- Purpose: keep hands off a servo and belt pulley at the end of a robot's beam, and let the motor's heat out.
- Datum: middle of the beam's top edge at its end. The beam is 180 mm wide.
- Motor: 60 mm square, upright, axis 32 mm beyond the end, from 115 to 250 mm below the datum. Its cables leave toward the beam.
- Pulley: 68 mm across, same axis; its screw ends 42 mm above the datum. A mounting plate reaches 68 mm beyond the end.
- M5 threads in both beam sides, 13 mm in from the end, 35 and 72 mm down.
- A moving carriage plate, 36 to 56 mm above the datum, comes within 2 mm of the beam's end. It spans from 84 mm in front of the middle to 120 mm behind it. A cross beam lies on the plate and runs out far to the front, its underside 56 mm above the datum.
- One per robot, 300 a year.

Three sides and the top need covering, while the side toward the beam stays open for cables. A U of 1.5 mm DC01 does that: laser-cut, bent and powder coated. It is 180 mm wide inside, so its walls lie on the beam's sides and take the four M5 screws.

The end wall stands 72 mm beyond the beam, 4 mm clear of the mounting plate. It carries a flap bent in over the pulley. The flap is 66 mm deep and stops 8 mm short of the carriage plate's furthest position.

From the beam's side the guard does not keep hands off the pulley. The opening between beam and flap is 55 mm high, and the belt runs onto the pulley only 26 mm behind the flap's edge. A lip under the flap can't shut the nip off, since the pulley itself reaches 8 mm past the flap's edge. The robot must therefore run only inside a fence whose interlocked gate stops the servo. That fence is no part of this guard, so the lead engineer must decide who supplies it, and make it a condition of running the robot.

The carriage plate also sweeps across the rear wall. A notch in that wall's upper corner keeps 5 mm from it, beside and below. The front wall needs none, since the plate ends 6 mm inside it and the cross beam passes 4 mm above it.

Fourteen slots of 56 × 3 mm in each side wall, level with the motor, let air through.

All three walls end 260 mm below the datum, 10 mm below the motor. Walls 15 mm shorter would leave the motor's last 5 mm bare. A hand can still reach in through the open bottom, which is left to the fence too.

CAD program (build123d, mm):

```python
"""Motor guard. Origin inside the end wall, at its lower edge."""

from build123d import *

X, Y, Z = Vector(1, 0, 0), Vector(0, 1, 0), Vector(0, 0, 1)
CLEAR = {3: 3.4, 4: 4.5, 5: 5.5, 6: 6.6, 8: 9, 10: 11, 16: 17.5}
SKIN = 1.5
TOP_Z = 338
TOP_T = 12
BEAM_W = 180
BEAM_H = 100
BEAM_Z = TOP_Z + TOP_T
BEAM_TOP = BEAM_Z + BEAM_H
LIMIT_GAP, BRAKING, BUFFER_CRUSH = 3, 25, 15  # past each end: the limit trips; the servo stops 53 kg from 1 m/s; or else the buffer does
OVERRUN = LIMIT_GAP + BRAKING + BUFFER_CRUSH
GUIDE = {20: dict(width=20, high=17.5, waist=14.6, hole=6, head=9.5, sink=8.5, top=30, gap=4.6, block=(77.5, 44), steel=50.5, holes=(36, 32), thread=5, deep=6),
         15: dict(width=15, high=15, waist=11, hole=4.5, head=7.5, sink=5.3, top=28, gap=4.3, block=(61.4, 34), steel=39.4, holes=(26, 26), thread=4, deep=5)}
SEAT = (25, 6)
RAIL_Z = BEAM_TOP + SEAT[1]
GUARD_X, GUARD_Z, GUARD_FLAP = (-312, -219), (190, 502), 66  # the walls end 10 below the motor
GUARD_SCREW_X, GUARD_SCREW_Z = -227, (378, 415)
GUARD_PLAY = 5  # a notch in the rear wall clears the carriage plate to the end of its overrun
GUARD_SLOT, GUARD_SLOTS, GUARD_SLOT_PITCH, GUARD_SLOT_Z = (56, 3), 14, 9, 285
CARRIAGE_X = (-195, 145)
CARRIAGE_Z = RAIL_Z + GUIDE[20]["top"]


def span(size, middle=0):
    return middle - size / 2, middle + size / 2


def at(point, way=Z, x=None):
    """A place at point whose z axis is way."""
    return Location(Plane(origin=Vector(point), z_dir=way, x_dir=x or (Y if abs(way.X) > 0.5 else X)))


def boss(points, way, d, length, mode=Mode.ADD):
    with Locations(*[at(p, way) for p in points]):
        Cylinder(d / 2, length, align=(Align.CENTER, Align.CENTER, Align.MIN), mode=mode)


def drill(points, way, d, depth):
    boss(points, way, d, depth, Mode.SUBTRACT)


def outline(*corners):
    """A polygon; a third number rounds that corner."""
    points = [c[:2] for c in corners]
    clockwise = sum(a[0] * b[1] - a[1] * b[0] for a, b in zip(points, points[1:] + points[:1])) < 0
    with BuildSketch() as shape:
        Polygon(*(points[::-1] if clockwise else points), align=None)
        for x, y, radius in [c for c in corners if len(c) > 2]:
            fillet(shape.vertices().sort_by_distance((x, y, 0))[0], radius)
    return shape.sketch


def folded(t, *points, radius=None):
    """The section of a bent sheet: points trace one face, and the metal lies to the left of them."""
    r = radius or t
    face = [Vector(p) for p in points]
    lefts = [Z.cross(b - a).normalized() for a, b in zip(face, face[1:])]
    near, far = [points[0]], [tuple(face[0] + lefts[0] * t)[:2]]
    for corner, before, after in zip(face[1:], lefts, lefts[1:]):
        across, turns_left = corner + (before + after) * (t / (1 + before.dot(after))), before.cross(after).Z > 0
        near.append((corner.X, corner.Y, r + t if turns_left else r))
        far.append((across.X, across.Y, r if turns_left else r + t))
    return outline(*near, points[-1], tuple(face[-1] + lefts[-1] * t)[:2], *far[::-1])


def prism(sketch, axis, between, mode=Mode.ADD):
    """Extrudes a sketch of (y, z) along X, of (x, z) along Y, or of (x, y) along Z."""
    low, high = sorted(between)
    plane = Plane.YZ.offset(low) if axis is X else Plane.XZ.offset(-low) if axis is Y else Plane.XY.offset(low)
    extrude(plane * sketch, amount=high - low, dir=axis, mode=mode)


def rounded(x, y, radius):
    return outline((x[0], y[0], radius), (x[1], y[0], radius), (x[1], y[1], radius), (x[0], y[1], radius))


def slots(centres, length, width, rotation=0):
    with BuildSketch() as shape:
        with Locations(*centres):
            SlotOverall(length, width, rotation=rotation)
    return shape.sketch


deep, high, half = GUARD_X[1] - GUARD_X[0], GUARD_Z[1] - GUARD_Z[0], BEAM_W / 2
vents = [(deep / 2, GUARD_SLOT_Z - GUARD_Z[0] + (k - (GUARD_SLOTS - 1) / 2) * GUARD_SLOT_PITCH) for k in range(GUARD_SLOTS)]
notch_x, notch_z = CARRIAGE_X[0] - OVERRUN - GUARD_PLAY - GUARD_X[0], CARRIAGE_Z - GUARD_PLAY - GUARD_Z[0]
with BuildPart() as guard:
    prism(folded(SKIN, (deep, -half), (0, -half), (0, half), (deep, half)), Z, (0, high))
    prism(folded(SKIN, (0, high / 2), (0, high + 2 * SKIN), (GUARD_FLAP, high + 2 * SKIN)), Y, span(BEAM_W - 2 * SKIN))
    prism(rounded((notch_x, 2 * deep), (notch_z, 2 * high), 3), Y, (half, half + SKIN), Mode.SUBTRACT)
    prism(slots(vents, *GUARD_SLOT), Y, span(2 * BEAM_W), Mode.SUBTRACT)
    drill([(GUARD_SCREW_X - GUARD_X[0], -BEAM_W, z - GUARD_Z[0]) for z in GUARD_SCREW_Z], Y, CLEAR[5], 2 * BEAM_W)

result = guard.part
```
